- A diaphragm pump's crank is built on the bench and slid into its crankcase from the motor end. The crankcase bore must therefore pass balance weights 45 mm across, and is far too wide for the small front bearing. This part holds that bearing in the bore.
- Datum: the crankcase's front face, depths measured inward.
- Aluminium crankcase: bore 47 mm, with a recess 50.2 mm across and 2 mm deep at the face. Slots 22 mm wide for the rods open the bore at top and bottom over its whole length; the rods pull toward them. A flat end plate closes the face.
- Bearing: 30 mm outside, 9 mm wide, from 6.85 to 15.85 mm deep. It arrives on the shaft from the motor end and must stay free to slide, as another bearing locates the shaft.
- A balance weight turns from 17.35 mm depth onward.
- Radial load: at most 400 N, if all four rods (180 N each) pulled one way: 0.8 × 360 + 0.3 × 360.
- Continuous duty at 10 to 40 °C ambient; 3,000 a year.

This is a ring between two round fits that must run true to each other. I turn it from 6061 bar with the bearing seat 0.3 mm too small, press it in, and then bore the seat to size in the crankcase, true to the crank bore.

The outside is 47.04 mm, a press fit of 0.04 mm in the bore. Aluminium grows with the crankcase, so the grip stays when the pump is warm. A rim 50 mm across and 2 mm thick stops the part at its depth and ends flush under the end plate.

Pressing narrows the ring's hole: in a thick, closed bore by 0.04 × 30 / 47 = 0.026 mm, and here the slots let it go oval as well. A seat finished beforehand could lose nearly all its play. Bored in place, the seat is 30.03 mm, so the bearing can slide as shaft and crankcase grow by different amounts. At 16 mm long the ring supports all but the last 0.35 mm of the bearing's width and ends 1.35 mm short of the balance weight. Chamfers of 0.5 mm at the inner end lead the ring into the crankcase, and later the bearing into the ring.

The wall is a solid 8.5 mm. Load is no concern: 400 / (30 × 9) = 1.5 MPa under the bearing, and where the wall bridges a slot, 400 × 22 / 4 / (16 × 8.5² / 6) = 11 MPa in bending.

The model, in CadQuery:

```python
"""Bearing carrier. Pressed into the crank bore up to its rim; the front bearing floats in it."""

import cadquery as cq

PRESS = 0.04
SLIP = 0.03
REGISTER_D = 47
END_BEARING = (10, 16.4, 30, 9)
CARRIER_D, CARRIER_L, CARRIER_RIM, CARRIER_RIM_T = REGISTER_D + PRESS, 16, 50, 2
FLOAT_D = END_BEARING[2] + SLIP

rim = cq.Workplane("XY").circle(CARRIER_RIM / 2).circle(FLOAT_D / 2).extrude(-CARRIER_RIM_T)

result = (
    cq.Workplane("XY")
    .circle(CARRIER_D / 2)
    .circle(FLOAT_D / 2)
    .extrude(-CARRIER_L)
    .union(rim)
    .faces("<Z")
    .edges()
    .chamfer(0.5)
)
```
